We need 400 fixed races a year on which the hardened rollers of a chip conveyor's belt turn round its tail, in emulsion full of steel fines, and which can be renewed through the infeed. Each sits on a bush seat 19.7 mm in diameter and 9.7 mm long, against a 30 mm shoulder, and is held by an M8 bolt with a 28 mm washer. The 22 mm rollers tread from 3 mm behind that shoulder to 13 mm before it, where their flange begins, and wander 2 mm sideways; they arrive with their tops 21.3 mm below the bush's axis and leave on a track 20.7 mm above it, and in a jam one roller presses with 2 × 2 kN × sin 36.5° = 2.4 kN.

Nothing turns here but the rollers, so the race is a plain ring that can be unbolted. Its 41 mm diameter puts its underside 20.5 mm below the axis, 0.8 mm above the arriving rollers, and its top 0.2 mm below the track they leave on. A 43 mm ring would foul them.

It is 10 mm wide, 0.3 mm more than the seat, so the washer clamps the ring and not the bush. That also leaves 3 mm to the roller's flange, for 2 mm of wander. The 20 mm bore slips over the seat by hand.

Between 1 mm chamfers, 8 mm of race carry the 2.4 kN. The contact pressure is 0.418 × √(2,400 × 210,000/(8 × 7.16)) ≈ 1,240 MPa, which would dent soft steel. I turn it from 16MnCr5 and case-harden it to 58 HRC.

The belt wears only the half that faces the tail. Turned half round, the ring serves again.

The part in OpenSCAD (millimetres):

```openscad
// Tail ring. The hardened race on which the rollers turn at the tail; it leaves their flanges and the side links more play than the tracks do.
// With the belt opened and drawn back, it is turned round or changed through the infeed

$fn = 96;

TAIL_RING_D = 41;
TAIL_RING_W = 10;
TAIL_RING_BORE = 20;
CHAMFER = 1;

module ring(outside, bore, height, chamfer) {
    rotate_extrude()
        polygon([
            [bore / 2 + chamfer, 0],
            [outside / 2 - chamfer, 0],
            [outside / 2, chamfer],
            [outside / 2, height - chamfer],
            [outside / 2 - chamfer, height],
            [bore / 2 + chamfer, height],
            [bore / 2, height - chamfer],
            [bore / 2, chamfer]
        ]);
}

ring(TAIL_RING_D, TAIL_RING_BORE, TAIL_RING_W, CHAMFER);
```
